- Houses one impeller of a six-stage water pump. Five of these stack on a first chamber, under a top cover.
- Heights in mm from this part's underside.
- Joint below: a socket of 136.1 bore, 6 deep. Joint above: the next part, 136 outside with a lower edge rounded by 3, must sit at 44.
- Impeller: 105 across; its inlet neck, 56 outside, reaches down to −1.5.
- Over the impeller lies a guide plate, 108 across, at 30; 21 m³/h passes round its rim.
- The floor carries stainless sheet parts: a seal cup, 70 across, above; seven return vanes, 13 high, below.
- Two straps beside the stack, inner faces 70.3 from the axis, draw it together with 0.65 kN each.
- Pressure: 0.145 MPa down on the floor; outside the wall up to 4 × 0.145 = 0.58 MPa more than inside.
- Water up to 90 °C.
- 30,000 a year.

Only pressure differences act here, so the chamber can be thin. I draw it from 1 mm stainless 304, which welds well to the vanes and cup and does not rust. At 30,000 a year the press tools pay.

The outside pressure squeezes the wall with 0.58 × 68/1 = 39 MPa. The floor alone would be weak, but the vanes welded under it stiffen it.

The rim steps out to a socket of 136.1 mm bore. The next part's rounded edge lands on the sloping step, which centres it and sets the 44 mm pitch without machining. The socket is 138.1 mm outside, and so clears the straps by 1.25 mm.

The floor's 58 mm hole leaves 1 mm round the impeller's neck. Inside, the wall stands 13 mm off the guide plate. At 21 m³/h the water rises through that ring at 0.00583/(π × (0.067² − 0.054²)) = 1.2 m/s.

The part in build123d (millimetres):

```python
"""Chamber."""

import math
from build123d import *

STAGE_PITCH = 44
SHEET = 1
CHAMBER_D, SOCKET_H, SOCKET_PLAY = 136, 6, 0.05
CHAMBER_HOLE, CHAMBER_BEND_R = 58, 2


def outline(*corners, plane=Plane.XZ):
    """A closed outline through corners (u, v), or (u, v, radius) where it is rounded."""
    with BuildSketch(plane) as sketch:
        Polygon(*[corner[:2] for corner in corners], align=None)
        for u, v, *radius in corners:
            if radius:
                fillet(sketch.vertices().sort_by_distance((u, v, 0))[0], radius[0])
    return sketch.sketch


def sheet_outline(thickness, *path, plane=Plane.XZ):
    """The section of a formed sheet: path is its middle line, with the inside radius at each bend."""
    points = [Vector(*p[:2]) for p in path]
    ways = [(b - a).normalized() for a, b in zip(points, points[1:])]
    sides = {1: [], -1: []}
    for given, point, before, after in zip(path, points, [ways[0], *ways], [*ways, ways[-1]]):
        mitre = Vector(-before.Y - after.Y, before.X + after.X) * (thickness / 2 / (1 + before.dot(after)))
        for side, corners in sides.items():
            corner = point + mitre * side
            outside = side * before.cross(after).Z < 0
            corners.append((corner.X, corner.Y, *[radius + thickness * outside for radius in given[2:]]))
    return outline(*sides[-1], *sides[1][::-1], plane=plane)


WALL_R = (CHAMBER_D - SHEET) / 2


def socket_path(z, thickness=SHEET, next_thickness=SHEET):
    """The joggled rim in which the next chamber's rounded corner seats, with its underside at z."""
    wall, step, corner = (CHAMBER_D - thickness) / 2, thickness + SOCKET_PLAY, CHAMBER_BEND_R + next_thickness
    drop = math.sqrt((corner + 2 * thickness) ** 2 - (corner + thickness) ** 2)  # between the centres of the two bends that touch
    start = z + corner - drop + 1.5 * thickness * math.tan(math.radians(22.5))
    return (wall, start, thickness), (wall + step, start + step, thickness), (wall + step, z + SOCKET_H)


FLOOR_PATH = [(CHAMBER_HOLE / 2, SHEET / 2), (WALL_R, SHEET / 2, CHAMBER_BEND_R)]
CHAMBER_PATH = [*FLOOR_PATH, *socket_path(STAGE_PITCH)]
thickness = SHEET
path = CHAMBER_PATH

with BuildPart() as shell:
    revolve(sheet_outline(thickness, *path), Axis.Z)

result = shell.part
```
